Design the housing of a sealed one-pair vehicle data plug, −40 to +105 °C, 2,000,000 a year. Sizes in mm from mating face (x) and axis (y sideways, z up).

Female half: opening 12.2×10.2, 10.1 deep; key slots to y=6.65 (z 0.2 to 2.05), y=−6.65 (z −0.2 to −2.05), z=−6.15 (y −0.1 to 1.1); latch channel 3.9 wide to z=7.85, catching at x=1.8; side pockets 6.1 across, z 6.05 to 7.7; oval tube 8.5×6.5 from x=2.7.

Contact unit, from the rear: oval 5.8×3.8, head at x 20.4 to 21.2 with a 1.6×0.55 key at +y, then a 3.3 stem, with a crimp sleeve 4.7 over its corners from x=23.6. Hold 80 N; insert under 30 N; refuse it upside down.

Blocking wedge: 8.7 round, x 17 to 28.8, prongs 5 wide, forks bottoming at x=20.3. Seal: x 28.8 to 34, bore 9.0, free diameter 9.6. Cap: seats at x=35.4, catches at x=30.7 on a 12.8 bore; four slots, at y=±3.5 to ±4.65 above and below, run from its front edge to x=34.25.

PBT with 30% glass, injection moulded: stiff enough to hold the contact unit, elastic enough for one snap. The hold is a finger 4 mm wide and 10 mm long with a 0.55 mm nose. It lifts with about 9 N, so insertion stays well under 30 N, and its nose bears on 1.7 mm², 47 MPa at 80 N.

Two cheeks with a funnel guide the unit in. One has a keyway ending at x = 20.3. The other stops the key at x = 22.0, so an inverted unit stays 1.6 mm short. A 1 mm floor rib stops the wedge's fork.

The rear core forms the seal bore, which keeps parting lines off it. Its mouth opens to 10.3 mm so that the free seal enters. Two lugs, 13.5 mm over their crests, give the cap a catch of about 0.35 mm. Ribs outside the shroud cover the key slots, which would otherwise cut through its walls.

CAD program (FreeCAD, mm):

```python
"""Housing.

The terminal is the contact unit: an outer contact in front, then a ferrule with the head, key and stem.
The reinforcement is the blocking wedge.
"""

from math import hypot, radians, sin, sqrt, tan

import FreeCAD as App
import Part
from FreeCAD import Vector

DRAFT = 0.5
LEAN = tan(radians(DRAFT))
BREAK_R, BLEND_R, EDGE_R, SOFT_R, CORNER_R = 0.1, 0.15, 0.2, 0.3, 0.5
FLANGE_R, FLANGE_RISE, FLANGE_T = 8.8, 1.4, 0.85
SHROUD_END, SHROUD_Y, SHROUD_Z, SHROUD_CHAMFER = 11.0, 6.35, 5.9, 1.45
COVER_Y, COVER_Z = 7.6, 3.0  # ribs over the side keys
KEEL_Y, KEEL_Z = 2.1, 7.0  # rib over the floor key
SHROUD_FLOOR = 10.1
OPENING_R, OPENING_Y, OPENING_CHAMFER = 5.1, 5.45, 0.9
KEY_Y, KEY_Z0, KEY_Z1 = 6.65, 0.2, 2.05
FLOOR_KEY_Y0, FLOOR_KEY_Y1, FLOOR_KEY_Z = -0.1, 1.1, 6.15
CHANNEL_Y, CHANNEL_Z, BRIDGE_END = 1.95, 7.85, 1.8
WALL_Y, WALL_Z, WALL_KNEE, WALL_R, WALL_FOOT, SILL_Z = 2.95, 9.55, 5.9, 4.8, 9.9, 6.45
BLISTER_Y, BLISTER_END, BLISTER_Z0, BLISTER_Z1, BLISTER_X0, BLISTER_X1 = 4.0, 6.75, 8.55, 7.85, 2.55, 3.55
WING_Y, WING_FLOOR, WING_ROOF, WING_LEAD, WING_FLARE = 3.05, 6.05, 7.7, 0.55, 0.25
WING_X0, WING_X1, WING_END, WING_STEP = 2.25, 3.25, 5.9, 0.7
RAMP_W, RAMP_Z, RAMP_L = 1.8, 8.2, 1.4
PITCH = 2.0  # of the pins, and of the centres of every oval
TUBE_FRONT, TUBE_R, TUBE_LEAD, TUBE_CHAMFER = 2.7, 3.25, 0.65, 0.3
POCKET_R, POCKET_Z0, POCKET_Z1 = 2.4, 0.4, 1.4
POCKET_DEPTH = 2.5
LIP_NOTCH_W, LIP_NOTCH_DEPTH, LIP_NOTCH_R = 1.8, 0.9, 0.4
BODY_Y, BODY_Z, PANEL_Y, PANEL_Z = 3.8, 5.5, 5.55, 3.75
NOTCH_X, NOTCH_L, NOTCH_Z0, NOTCH_Z1 = 21.6, 1.5, 2.55, 3.6
FIELD_DEPTH, MARK_X, MARK_D = 0.2, 13.6, 3.0
FRONT_FIELD, REAR_FIELD = (5.5, 10.1, 2.4), (21.95, 10.6, 2.0)  # middle, length, height
COLLAR_X, COLLAR_END, COLLAR_R, COLLAR_Y, COLLAR_Z, COLLAR_BLEND = 28.2, 29.25, 6.8, 6.2, 6.7, 2.0
BOSS_R, BOSS_Y, BOSS_END, BOSS_LEAD, BOSS_CHAMFER = 6.25, 5.85, 35.4, 1.5, 0.45
GUIDE_X0, GUIDE_X1, GUIDE_Y, GUIDE_W, GUIDE_Z0, GUIDE_Z1 = 30.8, 33.6, 4.1, 0.5, 5.75, 5.35
LUG_X, LUG_CREST, LUG_RAMP, LUG_W, LUG_R = 30.9, 1.0, 1.6, 3.2, 6.75
ROOM_X, ROOM_R, SEAT_END, SEAT_MOUTH_R = 11.3, 4.3, 34.2, 5.15
LOCK_X, LOCK_END, LOCK_W, LOCK_R, LOCK_CORNER = 21.3, 24.5, 4.0, 3.15, 0.9  # the flex lock, whose back is an oval about the terminal
NOSE_H, NOSE_LAND, NOSE_RISE = 0.55, 0.5, 1.0
CHEEK_Y, THROAT_R, FUNNEL_END, RIB_W, LAND_W = 2.55, 2.1, 27.5, 1.0, 0.8
BLOCK_X, KEYWAY_FLARE = 22.0, 3  # the face that stops a terminal which is upside down
PLAY = 0.05
SLIDE = 0.1
SHELL_R = 1.9
HEAD_X = 20.4
STOP_X = HEAD_X - SLIDE
STEM_D = 3.3
POLE_W = 1.6
POLE_R = 3.45
FAR = 12  # past every piece

ORIGIN = Vector(0, 0, 0)
X_AXIS, Y_AXIS, Z_AXIS = Vector(1, 0, 0), Vector(0, 1, 0), Vector(0, 0, 1)


def across(x, section):
    """The section, square to the axis at x: its own x is y, its own y is z."""
    placed = section.copy()
    placed.Placement = App.Placement(Vector(x, 0, 0), App.Rotation(Vector(1, 1, 1), 120)).multiply(section.Placement)
    return placed


def slab(section, y0, y1):
    """The section, drawn in x and z, extruded from y0 to y1."""
    placed = section.copy()
    placed.Placement = App.Placement(Vector(0, y0, 0), App.Rotation(X_AXIS, 90))
    return placed.extrude(Vector(0, y1 - y0, 0))


def contour(*pieces):
    """A section within pieces, each a single point or the three points of an arc, with lines between them."""
    edges = []
    for before, piece in zip((pieces[-1], *pieces), pieces):
        if (piece[0] - before[-1]).Length > 1e-6:
            edges.append(Part.LineSegment(before[-1], piece[0]).toShape())
        if len(piece) == 3:
            edges.append(Part.Arc(*piece).toShape())
    return Part.Face(Part.Wire(edges))


def outline(*corners):
    """A section through corners (u, v) or (u, v, radius)."""
    pieces = []
    for i, (u, v, *radius) in enumerate(corners):
        corner = Vector(u, v, 0)
        if not radius:
            pieces.append([corner])
            continue
        back = (Vector(*corners[i - 1][:2]) - corner).normalize()
        ahead = (Vector(*corners[(i + 1) % len(corners)][:2]) - corner).normalize()
        half = back.getAngle(ahead) / 2
        reach = radius[0] / tan(half)
        middle = corner + (back + ahead).normalize() * (radius[0] / sin(half) - radius[0])
        pieces.append([corner + back * reach, middle, corner + ahead * reach])
    return contour(*pieces)


def both_sides(corners):
    return [*corners, *((-u, *rest) for u, *rest in reversed(corners))]


def above_and_below(corners):
    return [*((u, -v, *rest) for u, v, *rest in reversed(corners) if v), *corners]


def flats(y):
    """The band between two flats at +-y, drafted from the parting at z = 0."""
    return outline(*both_sides(above_and_below([(y, 0), (y - FAR * LEAN, FAR)])))


def rectangle(width, height, u=0, v=0):
    """A rectangular section about (u, v)."""
    u0, u1, v0, v1 = u - width / 2, u + width / 2, v - height / 2, v + height / 2
    return outline((u0, v0), (u1, v0), (u1, v1), (u0, v1))


def disc(radius, v=0):
    """A round section about (0, v)."""
    return Part.Face(Part.Wire(Part.makeCircle(radius, Vector(0, v, 0))))


def oval(radius):
    u = PITCH / 2
    return contour(
        [Vector(u, -radius, 0), Vector(u + radius, 0, 0), Vector(u, radius, 0)],
        [Vector(-u, radius, 0), Vector(-u - radius, 0, 0), Vector(-u, -radius, 0)],
    )


def ovals(*stations):
    """A ruled solid through ovals, from stations (x, radius)."""
    return Part.makeLoft([across(x, oval(radius).OuterWire) for x, radius in stations], True, True)


def drafted(x, section, length, taper=DRAFT):
    """The section at x, extruded along the axis with a draft that keeps its corners sharp."""
    near = section.OuterWire
    far = near.makeOffset2D(-length * tan(radians(taper)), join=2)
    return Part.makeLoft([across(x, near), across(x + length, far)], True, True)


def turned(*corners):
    """A solid of revolution about x, from corners (x, r)."""
    return outline(*corners).revolve(ORIGIN, X_AXIS, 360)


def middle_of(edge):
    return edge.valueAt((edge.FirstParameter + edge.LastParameter) / 2)


def edges_in(part, x=(-1, 99), y=(0, FAR), z=(0, FAR), ends=()):
    """The edges that lie within these ranges of x, and of the distances y and z from the axis, but not in the planes at these ends."""
    def inside(edge, *ranges):
        points = [edge.valueAt(edge.FirstParameter), middle_of(edge), edge.valueAt(edge.LastParameter)]
        return all(low - 1e-3 < v < high + 1e-3 for p in points for v, (low, high) in zip((p.x, abs(p.y), abs(p.z)), ranges))

    return [edge for edge in part.Edges
            if not edge.Degenerated and inside(edge, x, y, z) and not any(inside(edge, (end, end)) for end in ends)]


def end_edges(part, x):
    return edges_in(part, x=(x, x))


def room_r(x):
    return ROOM_R + (x - ROOM_X) * LEAN


def blend(centre, side, axis, radius):
    """An arc about centre, from the flat with the normal side to the round about axis."""
    out = (centre - axis).normalize()
    return [centre + normal * radius for normal in (side, (side + out).normalize(), out)]


def pole_key(play=0):
    """The section of the ferrule's polarity key, on the +y side; with play, that of a way for it."""
    radius, half, corner = POLE_R + play, POLE_W / 2 + play, EDGE_R + play
    centre = Vector(sqrt((radius - corner)**2 - (half - corner)**2), half - corner, 0)
    upper = blend(centre, Y_AXIS, ORIGIN, corner)
    lower = [Vector(p.x, -p.y, 0) for p in upper]
    return contour([Vector(0, -half, 0)], lower, [lower[-1], Vector(radius, 0, 0), upper[-1]], upper[::-1], [Vector(0, half, 0)])


def keyway(stop_x):
    """A flared way for the key, which ends in a square face; a small lead takes the outer contact's rim past that face."""
    width = POLE_W + 2 * SLIDE
    lead = ovals((stop_x - SOFT_R, SHELL_R), (stop_x, SHELL_R + SLIDE)).common(
        Part.makeBox(FUNNEL_END, FAR, width, Vector(0, 0, -width / 2)))
    return lead.fuse(drafted(stop_x, pole_key(SLIDE), FUNNEL_END - stop_x, -KEYWAY_FLARE))


def terminal_bore():
    """The oval way for the terminal, from the tube's mouth to the lock's holding face."""
    length = LOCK_X - TUBE_FRONT
    bore = ovals((TUBE_FRONT, SHELL_R + PLAY + length * LEAN), (LOCK_X, SHELL_R + PLAY))
    # the bore opens with its draft, so four straight lands centre the terminal
    lands = (
        Part.makeBox(length, FAR, LAND_W, Vector(TUBE_FRONT, -FAR / 2, -LAND_W / 2))
        .fuse(Part.makeBox(length, LAND_W, FAR, Vector(TUBE_FRONT, -LAND_W / 2, -FAR / 2)))
        .cut(across(TUBE_FRONT, oval(SHELL_R + PLAY)).extrude(Vector(length, 0, 0)))
    )
    return bore.cut(lands)


def flex_lock():
    """One finger over the terminal; its nose drops behind the ferrule's head."""
    root = ROOM_X - SOFT_R
    taper = (LOCK_X - root) * LEAN
    half, back = LOCK_W / 2 + taper, LOCK_R + taper
    axis = Vector(PITCH / 2, 0, 0)
    inset = half - LOCK_CORNER
    centre = Vector(inset, sqrt((back - LOCK_CORNER)**2 - (inset - axis.x)**2), 0)
    corner = blend(centre, X_AXIS, axis, LOCK_CORNER)
    out = (centre - axis).normalize()
    right = [corner, [corner[-1], axis + (out + Y_AXIS).normalize() * back, axis + Y_AXIS * back]]
    left = [[Vector(-p.x, p.y, 0) for p in reversed(arc)] for arc in reversed(right)]
    section = contour([Vector(half, 0, 0)], *right, *left, [Vector(-half, 0, 0)])
    # its foot, blended into the wall
    foot = Part.makeBox(SOFT_R, LOCK_W + 2 * CORNER_R, ROOM_R, Vector(root, -LOCK_W / 2 - CORNER_R, 0))
    lock = (
        drafted(root, section, LOCK_END - root)
        .fuse(foot)
        .common(Part.makeBox(2 * LOCK_END, FAR, FAR, Vector(0, -FAR / 2, PLAY)))
        .removeSplitter()
    )
    lock = lock.makeFillet(SOFT_R, edges_in(lock, (ROOM_X, ROOM_X), (0, half), (0, back)))
    nose = [across(x, oval(SHELL_R).OuterWire).translated(Vector(0, 0, rise))
            for x, rise in ((LOCK_X, -NOSE_H), (LOCK_X + NOSE_LAND, -NOSE_H), (LOCK_END, NOSE_RISE))]
    return (
        lock
        .cut(Part.makeLoft(nose, True, True))
        .cut(across(0, disc(STEM_D / 2 + PLAY)).extrude(Vector(2 * LOCK_END, 0, 0)))
    )


def terminal_guides():
    """Two cheeks from floor to roof, whose funnel centres the terminal before it reaches the lock's tip, and a floor rib."""
    root = ROOM_X - SOFT_R
    cheek = drafted(root, rectangle(FAR, FAR, u=CHEEK_Y + FAR / 2), FUNNEL_END - root)
    guides = cheek.fuse(cheek.mirror(ORIGIN, Y_AXIS)).cut(
        ovals((LOCK_X, SHELL_R + PLAY), (LOCK_END, THROAT_R), (FUNNEL_END, room_r(FUNNEL_END))))

    # One cheek stops the ferrule's key at home; the other stops it short if the terminal is upside down
    guides = guides.cut(keyway(STOP_X)).cut(keyway(BLOCK_X).rotated(ORIGIN, X_AXIS, 180))

    section = rectangle(RIB_W + 2 * (STOP_X - root) * LEAN, FAR, v=-FAR / 2)
    slope = outline((STOP_X, 0), (STOP_X, -SHELL_R - SOFT_R), (STOP_X - 2 * (SHELL_R + SOFT_R), 0))
    rib = drafted(root, section, STOP_X - root).cut(slab(slope, -RIB_W, RIB_W))
    return guides.fuse(rib)


def shroud_opening():
    """The room for the female half: opening, three key slots and the latch channel."""
    corner_y, corner_z = OPENING_Y - OPENING_CHAMFER, OPENING_R - OPENING_CHAMFER
    side_key = outline((0, KEY_Z0), (KEY_Y, KEY_Z0, EDGE_R), (KEY_Y, KEY_Z1, EDGE_R), (0, KEY_Z1))
    floor_key = outline((FLOOR_KEY_Y0, 0), (FLOOR_KEY_Y0, -FLOOR_KEY_Z, EDGE_R), (FLOOR_KEY_Y1, -FLOOR_KEY_Z, EDGE_R), (FLOOR_KEY_Y1, 0))
    upper = outline(*both_sides([(OPENING_Y, 0), (OPENING_Y, corner_z), (corner_y, OPENING_R), (CHANNEL_Y, OPENING_R, EDGE_R), (CHANNEL_Y, CHANNEL_Z)]))
    side_slot = drafted(0, side_key, SHROUD_FLOOR)
    opening = (
        ovals((0, OPENING_R), (SHROUD_FLOOR, OPENING_R - SHROUD_FLOOR * LEAN))
        .fuse(drafted(0, upper, SHROUD_FLOOR))
        .fuse(side_slot)
        .fuse(side_slot.rotated(ORIGIN, X_AXIS, 180))
        .fuse(drafted(0, floor_key, SHROUD_FLOOR))
        .removeSplitter()
    )
    ends = (0, SHROUD_FLOOR)
    key_lips = edges_in(opening, y=(OPENING_R, OPENING_R + PITCH / 2), z=(KEY_Z0, KEY_Z1), ends=ends)
    for lip_y in ((0, -FLOOR_KEY_Y0), (FLOOR_KEY_Y1 - SHROUD_FLOOR * LEAN, FLOOR_KEY_Y1)):
        key_lips += edges_in(opening, y=lip_y, z=(corner_z, OPENING_R), ends=ends)
    return opening.makeFillet(BLEND_R, key_lips)


def marking_fields():
    """The two recesses for lettering and the round mark, with the room in front of them."""
    fields = [Part.makeCylinder(MARK_D / 2, MARK_D, Vector(MARK_X, FIELD_DEPTH - PANEL_Y, 0), Vector(0, -1, 0))]
    for face_y, (x, length, height) in ((COVER_Y, FRONT_FIELD), (PANEL_Y, REAR_FIELD)):
        fields.append(Part.makeBox(length, MARK_D, height, Vector(x - length / 2, FIELD_DEPTH - face_y - MARK_D, -height / 2)))
    return fields


# Flange
housing = across(0, disc(FLANGE_R, FLANGE_RISE)).extrude(Vector(FLANGE_T, 0, 0)).common(
    across(0, flats(COVER_Y)).extrude(Vector(FLANGE_T, 0, 0)))
housing = housing.makeFillet(EDGE_R, end_edges(housing, 0))

# Shroud, with a rib over each key slot
side = above_and_below([(COVER_Y, 0), (COVER_Y - COVER_Z * LEAN, COVER_Z, CORNER_R), (SHROUD_Y, COVER_Z, CORNER_R),
                        (SHROUD_Y, SHROUD_Z - SHROUD_CHAMFER, CORNER_R), (SHROUD_Y - SHROUD_CHAMFER, SHROUD_Z, CORNER_R)])
shroud = outline(*both_sides([(KEEL_Y, -KEEL_Z, CORNER_R), (KEEL_Y, -SHROUD_Z, CORNER_R), *side]))
housing = housing.fuse(across(FLANGE_T, shroud).extrude(Vector(SHROUD_END - FLANGE_T, 0, 0))).removeSplitter()

# Latch walls, and the blisters over their pockets
walls = slab(
    outline((FLANGE_T, SHROUD_Z), (SHROUD_END, SHROUD_Z), (SHROUD_END, SILL_Z), (WALL_FOOT, SILL_Z),
            (WALL_KNEE, WALL_Z, WALL_R), (FLANGE_T, WALL_Z)),
    -WALL_Y, WALL_Y)
walls = walls.makeFillet(EDGE_R, edges_in(walls, y=(WALL_Y, WALL_Y), z=(SILL_Z, WALL_Z)))
blisters = slab(
    outline((FLANGE_T, SHROUD_Z), (BLISTER_END, SHROUD_Z), (BLISTER_END, BLISTER_Z1, CORNER_R),
            (BLISTER_X1, BLISTER_Z1, CORNER_R), (BLISTER_X0, BLISTER_Z0, CORNER_R), (FLANGE_T, BLISTER_Z0)),
    -BLISTER_Y, BLISTER_Y)
blisters = blisters.makeFillet(SOFT_R, edges_in(blisters, y=(BLISTER_Y, BLISTER_Y), z=(BLISTER_Z0, BLISTER_Z0)))
housing = housing.fuse(walls).removeSplitter().fuse(blisters).removeSplitter()
shroud_ends = (FLANGE_T, SHROUD_END)
housing = housing.makeFillet(
    EDGE_R,
    edges_in(housing, y=(WALL_Y, BLISTER_Y), z=(SHROUD_Z, SHROUD_Z), ends=shroud_ends)
    + edges_in(housing, y=(WALL_Y, WALL_Y), z=(BLISTER_Z0, BLISTER_Z0), ends=shroud_ends))
housing = housing.makeFillet(BREAK_R, end_edges(housing, SHROUD_END))

# Body with its side panels
body = outline(*both_sides(above_and_below([(PANEL_Y, 0), (PANEL_Y - PANEL_Z * LEAN, PANEL_Z, CORNER_R),
                                            (BODY_Y, PANEL_Z, EDGE_R), (BODY_Y, BODY_Z, CORNER_R)])))
housing = housing.fuse(across(SHROUD_END, body).extrude(Vector(COLLAR_X - SHROUD_END, 0, 0)))

# Collar
collar = across(COLLAR_X, disc(COLLAR_R)).extrude(Vector(COLLAR_END - COLLAR_X, 0, 0)).common(
    Part.makeBox(2 * COLLAR_END, 2 * COLLAR_Y, 2 * COLLAR_Z, Vector(0, -COLLAR_Y, -COLLAR_Z)))
collar = collar.makeFillet(COLLAR_BLEND, edges_in(collar, ends=(COLLAR_X, COLLAR_END)))
housing = housing.fuse(collar.makeFillet(EDGE_R, end_edges(collar, COLLAR_X))).removeSplitter()
housing = housing.makeFillet(BLEND_R, edges_in(housing, (COLLAR_X, COLLAR_X), (0, PANEL_Y), (0, BODY_Z)))

# Four notches in the panels, and the marking fields
notch = across(
    NOTCH_X, outline((BODY_Y, NOTCH_Z1), (PANEL_Y, NOTCH_Z0), (PANEL_Y, BODY_Z), (BODY_Y, BODY_Z))
).extrude(Vector(NOTCH_L, 0, 0))
notches = [notch, notch.mirror(ORIGIN, Y_AXIS)]
notches += [notch.mirror(ORIGIN, Z_AXIS) for notch in notches]
housing = housing.cut(notches).removeSplitter()
housing = housing.makeFillet(
    BREAK_R, edges_in(housing, (NOTCH_X, NOTCH_X + NOTCH_L), (BODY_Y, PANEL_Y), (NOTCH_Z0, PANEL_Z + EDGE_R)))
housing = housing.cut(marking_fields())

# Boss for the cap, with four guide lugs and two latch lugs
boss = turned(
    (COLLAR_END, 0), (COLLAR_END, BOSS_R), (BOSS_END - BOSS_LEAD, BOSS_R), (BOSS_END, BOSS_R - BOSS_CHAMFER), (BOSS_END, 0)
).common(Part.makeBox(2 * BOSS_END, 2 * BOSS_Y, 2 * FAR, Vector(0, -BOSS_Y, -FAR)))
guide = slab(
    outline(*above_and_below([(GUIDE_X0, GUIDE_Z0, EDGE_R), (GUIDE_X1, GUIDE_Z1)])), -GUIDE_Y, GUIDE_W - GUIDE_Y)
guide = guide.makeFillet(
    BLEND_R,
    edges_in(guide, y=(GUIDE_Y, GUIDE_Y), ends=(GUIDE_X1,))
    + edges_in(guide, y=(GUIDE_Y - GUIDE_W, GUIDE_Y - GUIDE_W), ends=(GUIDE_X1,)))
boss = boss.fuse(guide).fuse(guide.mirror(ORIGIN, Y_AXIS)).removeSplitter()


def on_boss(edge):
    middle = middle_of(edge)
    return abs(hypot(middle.y, middle.z) - BOSS_R) < 1e-3


boss = boss.makeFillet(
    BLEND_R, [edge for edge in edges_in(boss, (GUIDE_X0, GUIDE_X1), (GUIDE_Y - GUIDE_W, GUIDE_Y)) if on_boss(edge)])
lugs = turned(
    (LUG_X, 0), (LUG_X, LUG_R), (LUG_X + LUG_CREST, LUG_R), (LUG_X + LUG_CREST + LUG_RAMP, BOSS_R), (LUG_X + LUG_CREST + LUG_RAMP, 0)
).common(Part.makeBox(2 * BOSS_END, LUG_W, 2 * FAR, Vector(0, -LUG_W / 2, -FAR)))
housing = housing.fuse(boss).fuse(lugs).removeSplitter()

# Shroud opening; the latch channel is open above, behind the bridge
channel = outline(*above_and_below([(BRIDGE_END, CHANNEL_Y - BRIDGE_END * LEAN), (SHROUD_FLOOR, CHANNEL_Y - SHROUD_FLOOR * LEAN)]))
ramp = outline((0, SILL_Z), (RAMP_L, SILL_Z), (RAMP_L, CHANNEL_Z - RAMP_L * LEAN), (0, RAMP_Z))
housing = (
    housing
    .cut(shroud_opening())
    .cut(channel.translated(Vector(0, 0, SILL_Z)).extrude(Vector(0, 0, FAR)))
    .cut(slab(ramp, -RAMP_W / 2, RAMP_W / 2))
    .removeSplitter()
)

# Stepped pockets beside the channel, with a flared mouth
wing_z, wing_h, low_roof = (WING_FLOOR + WING_ROOF) / 2, WING_ROOF - WING_FLOOR, WING_ROOF - WING_STEP
step = outline((WING_X0, WING_ROOF), (WING_X1, low_roof), (WING_END, low_roof - WING_END * LEAN), (WING_END, WING_ROOF))
wings = drafted(0, rectangle(2 * WING_Y, wing_h, v=wing_z), WING_END).cut(slab(step, -WING_Y, WING_Y))
flares = [across(x, rectangle(2 * (WING_Y + flare), wing_h + 2 * flare, v=wing_z - flare / 4).OuterWire)
          for x, flare in ((0, WING_FLARE), (WING_LEAD, -PLAY))]
housing = housing.cut(wings).cut(Part.makeLoft(flares, True, True)).removeSplitter()
mouth = edges_in(housing, (0, 0), (0, KEY_Y), (0, FLOOR_KEY_Z))
housing = housing.makeFillet(BREAK_R, [edge for edge in mouth if middle_of(edge).z < OPENING_R + BREAK_R])

# Oval tube: chamfered for the female half's seal, four pockets in its mouth, a notch in its lip
pocket = across(TUBE_FRONT, oval(POCKET_R)).extrude(Vector(POCKET_DEPTH, 0, 0))
pockets = [pocket.common(Part.makeBox(POCKET_DEPTH, FAR, POCKET_Z1 - POCKET_Z0, Vector(TUBE_FRONT, -FAR / 2, z)))
           for z in (-POCKET_Z1, POCKET_Z0)]
lip_notch = outline(
    (TUBE_FRONT - LIP_NOTCH_DEPTH, -LIP_NOTCH_W / 2, LIP_NOTCH_R), (TUBE_FRONT + LIP_NOTCH_DEPTH, -LIP_NOTCH_W / 2, LIP_NOTCH_R),
    (TUBE_FRONT + LIP_NOTCH_DEPTH, LIP_NOTCH_W / 2, LIP_NOTCH_R), (TUBE_FRONT - LIP_NOTCH_DEPTH, LIP_NOTCH_W / 2, LIP_NOTCH_R),
).extrude(Vector(0, 0, -FAR))
tube = (
    ovals((TUBE_FRONT, TUBE_R - TUBE_CHAMFER), (TUBE_FRONT + TUBE_LEAD, TUBE_R + TUBE_LEAD * LEAN),
          (SHROUD_FLOOR, TUBE_R + (SHROUD_FLOOR - TUBE_FRONT) * LEAN))
    .cut(pockets)
    .cut(lip_notch)
)
housing = housing.fuse(tube)

# Room for terminal, reinforcement and seal, with a lead-in wider than the seal and another into the tube
room = (
    turned((ROOM_X, 0), (ROOM_X, ROOM_R), (SEAT_END, room_r(SEAT_END)), (BOSS_END, SEAT_MOUTH_R), (BOSS_END, 0))
    .fuse(ovals((ROOM_X - SOFT_R, SHELL_R + SLIDE), (ROOM_X, SHELL_R + SLIDE + SOFT_R)))
    .cut(flex_lock())
    .cut(terminal_guides())
)
housing = housing.cut(room).cut(terminal_bore()).removeSplitter()

result = housing
Part.show(result)
```
